Two clusters of hardened gears in a milling machine's gearbox are shifted by forks on one common rod. I would like one fork design for both.

From the rod's axis, each cluster's axis lies 128 mm to the left. One is 116.25 mm above the rod, the other as far below. The fork enters a groove 24 mm wide round a 50 mm sleeve. A crank pin, 10 mm thick, moves it from the right with up to 300 N. The pin's end is 17 mm from the rod's axis, the crank's face 31 mm, and the pin swings between 38 and 54 mm above the rod for both forks.

The rod is 15.95 mm thick and notched for an M8 x 16 ball plunger that travels with the fork. Between the clusters, 128 mm left and 1.25 mm below the rod, turn wheels up to 147.5 mm across.

The sleeves reach 3140 rpm in dripping oil. That makes 400 forks a year.

The clusters lie equally far above and below the rod, so one fork serves both: for the lower one it is turned over. The crank pin is then on the other half of the fork. Its 10.1 mm slot therefore runs along the whole right side, down to 62 mm from the rod, where the pin needs 59 mm.

The fork is 23.8 mm thick and fills the groove with 0.2 mm of play. Its jaws are 50.2 mm apart and end 8 mm beyond the cluster's axis, so they push on both sides of it. The prongs are about 11 mm high, which still leaves 5 mm to the wheels between the clusters.

I mill it from continuously cast iron, whose graphite helps it to run against hardened steel. The outline is flat, so no pattern is needed for 400 a year. The rod's bore is reamed to 16 mm. A threaded M8 hole opposite the slot takes the ball plunger.

The model, in CadQuery:

```python
"""Speed fork. It slides on the rod at the origin, and its jaws lie between two wheels of a cluster."""

import cadquery as cq

SPINDLE_Z = 1443
MAIN_MODULE, FINAL_MODULE, FINAL_TEETH = 2.5, 3, (35, 65)
QUAD_TEETH = ((23, 69), (35, 57), (43, 49), (29, 63))  # sliding on the input shaft, fixed on the second
TRIPLE_TEETH = ((17, 77), (41, 53), (67, 27))  # fixed on the second shaft, sliding on the third
THIRD_Z = SPINDLE_Z - FINAL_MODULE * sum(FINAL_TEETH) / 2
SECOND_Z = THIRD_Z - MAIN_MODULE * sum(TRIPLE_TEETH[0]) / 2
INPUT_Z = SECOND_Z - MAIN_MODULE * sum(QUAD_TEETH[0]) / 2
FORK_ROD_X, FORK_ROD_Z, FORK_HALF = 128, (THIRD_Z + INPUT_Z) / 2, 11.9


def upright(body, corners):
    """The upright edges of the body that stand at the corners (x, y)."""
    return body.edges("|Z").filter(lambda e: (round(e.Center().x), round(e.Center().y)) in corners)


fork = (
    cq.Workplane("XY")
    .polyline([(28, -62), (28, 75), (-68, 152), (-136, 152), (-136, 80), (-58, 80), (-20, 40), (-20, -62)])
    .close()
    .extrude(FORK_HALF, both=True)
)
fork = upright(fork, [(28, 75), (-68, 152), (-58, 80), (-20, 40)]).fillet(20)
fork = upright(fork, [(-20, -62)]).fillet(6)

jaws = (
    cq.Workplane("XY")
    .center(-FORK_ROD_X, THIRD_Z - FORK_ROD_Z)
    .moveTo((25.1 - 60) / 2, 0)
    .slot2D(60 + 25.1, 2 * 25.1)
    .extrude(12, both=True)
)
slot = cq.Workplane("XY").box(12, 152, 2 * 5.05).translate((22, 14, 0))
rod_bore = cq.Workplane("XY").circle(16 / 2).extrude(12, both=True)
side_bore = cq.Workplane("YZ").circle(8 / 2).extrude(-21)

result = fork.cut(jaws).cut(slot).cut(rod_bore).cut(side_bore)
```
